Seven rubber-capped buttons on a robot's connector plate release its brakes, and none may be pressed by a leaning hand or a dropped tool. Design the guard that goes over them, 60 a year. Measured from the centre of the button field, six caps lie at y = ±7.5, ±22.5 and ±37.5 mm, alternately at x = 33 and 49 starting from the lowest. The seventh, for the other hand, is at (-34, 48.5). Caps are 12 mm across and stand 1 mm proud. Six lamps with 6.5 mm heads sit at x = -3.5 in the same rows and must stay visible. The plate is 5 mm steel, and neighbouring fittings leave room from x = -59 to 68 and y = -65 to 65.

A fingertip must get in where a palm or a tool handle can't. Each button therefore gets its own 17 mm well. In a plate 5 mm thick, a cap that stands 1 mm proud lies 4 mm deep.

Neighbouring buttons are √(16² + 15²) = 21.9 mm apart, which leaves a wall of 4.9 mm between wells, enough to keep one finger on one button. The lamps get 9 mm holes, so they can be seen at an angle, with 6 mm of metal between them.

The outline is 111 × 126 mm and leaves at least 5.5 mm outside every well. Four M4 screws hold the guard to the steel plate. It is all one flat profile with through holes, so it is laser-cut from aluminium sheet and powder-coated.

The model, in CadQuery:

```python
"""Button guard."""

import cadquery as cq

CLEARANCE = 4.5  # M4

BUTTON_PITCH = 15
BUTTONS = [(33 + 16 * (k % 2), BUTTON_PITCH * (k - 2.5)) for k in range(6)]  # staggered, 22 apart
ENABLE_BUTTON = (-34, 48.5)  # the other hand holds this one, or no button frees its brake
BOOTS = [*BUTTONS, ENABLE_BUTTON]
GUARD_T, GUARD_WELL, GUARD_SIGHT = 5, 17, 9  # each boot lies 4 deep in a well of its own
LAMP_X = -3.5
GUARD_SCREWS = [(-16, 52), (-16, -52), (28, 52), (28, -52)]

result = (
    cq.Workplane("XY", origin=(-48, -63, 0))
    .box(48 + 63, 63 + 63, GUARD_T, centered=False)
    .edges("|Z")
    .fillet(6)
    .faces(">Z")
    .workplane(origin=(0, 0, GUARD_T))
    .pushPoints(GUARD_SCREWS)
    .hole(CLEARANCE)
    .pushPoints(BOOTS)
    .hole(GUARD_WELL)
    .pushPoints([(LAMP_X, y) for _, y in BUTTONS])
    .hole(GUARD_SIGHT)
)
```
